The slide runs on balls inside a stage's channel and carries everything that moves. Datum: x from its middle toward the motor, y from the stage's middle, z from the bed.

- Guide: 4 mm balls at y ±40, z 18; fixed raceway faces at y ±40.5; floor at z 8. Balls return at y ±31.5.
- Return caps, both ends: M3 at y ±30.95, z 12.5 and 23.5; 2 mm pin holes at y ±35.75, z 12.7 and 23.3.
- Ball nut: axis z 31, body 24 x 40, flange 40 x 10 seated at x -35, M4 at y ±13.86, z 23 and 39, grease groove at x -16.
- Table at z 45: M5 at ±22, ±22; 5 mm dowels at 0, ±22; grease ports at -16, ±31.5.
- Buffers, 15 across, hit the ends at y ±30.5, z 35.5, 2.5 kN each.

It carries 687 N down and, in an emergency stop, 330 N m in pitch, or 260 in pitch, 310 in yaw and 69 in roll. Length up to 110; 500 a year.

Balls need a hard track, while the threads and thin walls round the nut should stay tough. So I use 16MnCr5: milled soft from six sides, carburised only in the zone of the tracks, then ground.

At 100 mm long it has 24 loaded balls a side. Their squared distances sum to 39,900 mm², so in pitch alone the end ball takes 330,000 × 48 / 39,900 + 14 = 411 N, about 580 N along a 45° contact. With yaw only half the balls push back, and these must take the pitch too: (260,000 + 310,000) × 48 / 19,950 = 1,371 N, up and sideways added. Roll and weight bring that to some 1,470 N, so the end ball sees 1,470 / √2, about 1,040 N, along one contact.

The tracks are gothic arches of radius 2.08, opened by 0.02 toward each end so that a ball takes its load gradually; the balls further in then carry somewhat more than these sums say. The 24 H7 nut bore is ground with them, which keeps the screw parallel to the guide; behind it a 24.5 passage lets the wheel run out.

A notch 15 long and 43 wide sinks the nut's flange, and leaves the end faces beside it whole for the buffers. Drillings of 2.5 mm carry grease to the returning balls and the nut.

The part in CadQuery (millimetres):

```python
"""Slide."""

import math
import cadquery as cq

PX = (1, 0, 0)
NX = (-1, 0, 0)
PY = (0, 1, 0)
NY = (0, -1, 0)
PZ = (0, 0, 1)
SIDES = (-1, 1)
PITCH = {3: 0.5, 4: 0.7, 5: 0.8, 6: 1}  # ISO coarse threads
POINT = 140  # drill point, degrees
LEAD_IN = 0.5  # chamfer on the nut's bore and the dowel holes
DOWEL_D = 5
DOWEL_L = 12
AXIS_Z = 31  # screw and motor
BALL_D = 4
ROW_Y = 40
ROW_Z = 18
GUIDE_GAP = 1  # between slide and raceway
ARCH_R, CONTACT_ANGLE = 0.52 * BALL_D, 45  # gothic arch: two arcs a groove, which the ball touches at this angle
ARCH_Y, ARCH_Z = ((ARCH_R - BALL_D / 2) * f(math.radians(CONTACT_ANGLE)) for f in (math.cos, math.sin))  # an arc's centre lies this far behind the ball's
APEX_W, APEX_DEEP = 1.5, 3.2  # relief between the arcs: the wheel's run-out
CROWN, CROWN_L, ENTRY, ENTRY_L = 0.02, 7, 0.35, 1.5  # the slide's tracks open toward each end, so that a ball takes its load gradually
TURN_R, RETURN_D = 4.25, 4.5
TURN_Y, RETURN_Y = ROW_Y - TURN_R, ROW_Y - 2 * TURN_R
CAP_SCREW_Y, CAP_SCREW_Z, CAP_TAP = -4.8, 5.5, 7
PIN_Z = 5.3
PIN_HOLE = 2
PIN_L = 2.5
SLIDE_L, SLIDE_W, SLIDE_FROM, SLIDE_TO = 100, 2 * ROW_Y - GUIDE_GAP, 9, 45
NOTCH_W, NOTCH_L, NOTCH_R, TUNNEL_Z = 43, 15, 1, 15  # room for the nut's flange, and the relief below
NUT_BORE_L, PASSAGE_D = 40, 24.5  # the nut's H7 pilot is ground with the tracks; the passage behind it is the wheel's run-out
NUT_X = NOTCH_L - SLIDE_L / 2
TABLE_SCREWS = [(a * 22, b * 22) for a in SIDES for b in SIDES]
TABLE_DOWELS = [(0, s * 22) for s in SIDES]
TABLE_TAP = 9
TABLE_DOWEL_IN = 4.5
GREASE_D = 2.5
PLUG_TAP = 5
GREASE_X = -16
NUT_D = 24
NUT_PCD = 32
NUT_ANGLE = 30
NUT_TAP = 8
NUT_SCREWS = [(a * NUT_PCD / 2 * math.cos(math.radians(NUT_ANGLE)), b * NUT_PCD / 2 * math.sin(math.radians(NUT_ANGLE))) for a in SIDES for b in SIDES]


def facing(way, *points):
    """Places on a face that looks along way: holes go in against it, and screw heads stand on it."""
    return [cq.Location(cq.Plane(origin=p, normal=way)) for p in points]


def placed(tool, places):
    """The tool at each of the places."""
    return cq.Workplane("XY").newObject([tool.val().moved(place) for place in places])


def turned(*outline):
    """A solid of revolution about z through the points (diameter, z)."""
    return cq.Workplane("XZ").polyline([(d / 2, z) for d, z in outline]).close().revolve(360, (0, 0), (0, 1))


def point_length(d):
    return d / 2 / math.tan(math.radians(POINT / 2))


def core_depth(m, depth):
    return depth + 3 * PITCH[m]


def drilled(d, depth):
    return turned((0, 0), (d, 0), (d, -depth), (0, -depth - point_length(d)))


def tapped(m, depth):
    core, deep = m - PITCH[m], core_depth(m, depth)
    return turned((0, 0), (m, 0), (m, -depth), (core, -depth), (core, -deep), (0, -deep - point_length(core)))


def reamed(d, depth):
    core, deep = d - 0.2, depth + 1
    return turned((0, 0), (d + 2 * LEAD_IN, 0), (d, -LEAD_IN), (d, -depth), (core, -depth), (core, -deep), (0, -deep - point_length(core)))


def bored(d, depth, edge=LEAD_IN):
    return turned((0, 0), (d + 2 * edge, 0), (d, -edge), (d, -depth), (0, -depth))


def flank_profile(length, *reliefs):
    """(radius, x) of a track's flank from end to end; reliefs are (how much it has opened, how far from the end), outermost first."""
    half = [(ARCH_R + opened, length / 2 - inward) for opened, inward in reliefs]
    return [*[(r, -x) for r, x in half], *reversed(half)]


SLIDE_FLANK = flank_profile(SLIDE_L, (ENTRY, 0), (CROWN, ENTRY_L), (0, CROWN_L))


def ball_groove(flank):
    """The gothic arch with its relief, along x about the balls' centres; it is cut into what lies at +y."""
    start, end = flank[0][1], flank[-1][1]
    upper_half = cq.Workplane("XY").box(end - start, 2 * BALL_D, BALL_D, centered=(True, True, False))
    return (
        cq.Workplane("XY", origin=(0, -ARCH_Y, -ARCH_Z))
        .polyline([(end, 0), *[(x, r) for r, x in reversed(flank)], (start, 0)])
        .close()
        .revolve(90, (0, 0), (1, 0))
        .intersect(upper_half)
        .mirror("XY", union=True)
        .union(cq.Workplane("XY").box(end - start, APEX_DEEP, APEX_W, centered=(True, False, True)))
    )


CAP_SCREWS = [(s * (TURN_Y + CAP_SCREW_Y), ROW_Z + k * CAP_SCREW_Z) for s in SIDES for k in SIDES]
GUIDE_PINS = [(s * TURN_Y, ROW_Z + k * PIN_Z) for s in SIDES for k in SIDES]

tunnel = (
    cq.Workplane("XY", origin=(0, 0, SLIDE_FROM))
    .box(SLIDE_L, NOTCH_W, 2 * (TUNNEL_Z - SLIDE_FROM))
    .edges("|X")
    .fillet(NOTCH_R)
)
returns = (
    cq.Workplane("YZ")
    .pushPoints([(s * RETURN_Y, ROW_Z) for s in SIDES])
    .circle(RETURN_D / 2)
    .extrude(SLIDE_L / 2, both=True)
)
notch = (
    cq.Workplane("XY", origin=(-SLIDE_L / 2, 0, 0))
    .rect(2 * NOTCH_L, NOTCH_W)
    .extrude(SLIDE_TO)
    .edges("|Z")
    .fillet(NOTCH_R)
)
tracks = [cq.Location((0, s * ROW_Y, ROW_Z), (0, 0, 1), 90 + 90 * s) for s in SIDES]

slide = (
    cq.Workplane("XY", origin=(0, 0, SLIDE_FROM))
    .box(SLIDE_L, SLIDE_W, SLIDE_TO - SLIDE_FROM, centered=(True, True, False))
    .cut(tunnel)
    .cut(returns)
    .cut(placed(ball_groove(SLIDE_FLANK), tracks))
    .cut(notch)
)

# H7: pilot of the ball nut, whose flange seats on this ground face
slide = slide.cut(placed(bored(NUT_D, NUT_BORE_L), facing(NX, (NUT_X, 0, AXIS_Z))))
slide = slide.cut(placed(drilled(PASSAGE_D, SLIDE_L - NOTCH_L - NUT_BORE_L), facing(PX, (SLIDE_L / 2, 0, AXIS_Z))))
slide = slide.cut(placed(tapped(4, NUT_TAP), facing(NX, *[(NUT_X, y, AXIS_Z + z) for y, z in NUT_SCREWS])))

for way in (NX, PX):
    end_x = way[0] * SLIDE_L / 2
    slide = slide.cut(placed(tapped(3, CAP_TAP), facing(way, *[(end_x, y, z) for y, z in CAP_SCREWS])))
    slide = slide.cut(placed(drilled(PIN_HOLE, PIN_L + 1), facing(way, *[(end_x, y, z) for y, z in GUIDE_PINS])))

slide = slide.cut(placed(tapped(5, TABLE_TAP), facing(PZ, *[(x, y, SLIDE_TO) for x, y in TABLE_SCREWS])))
slide = slide.cut(placed(reamed(DOWEL_D, DOWEL_L - TABLE_DOWEL_IN), facing(PZ, *[(x, y, SLIDE_TO) for x, y in TABLE_DOWELS])))

# grease goes down to the returning balls
slide = slide.cut(placed(drilled(GREASE_D, SLIDE_TO - ROW_Z), facing(PZ, *[(GREASE_X, s * RETURN_Y, SLIDE_TO) for s in SIDES])))
for way in (NY, PY):  # and across to the nut
    side = facing(way, (GREASE_X, way[1] * SLIDE_W / 2, AXIS_Z))
    slide = slide.cut(placed(drilled(GREASE_D, SLIDE_W / 2), side))
    slide = slide.cut(placed(tapped(3, PLUG_TAP), side))

result = slide
```
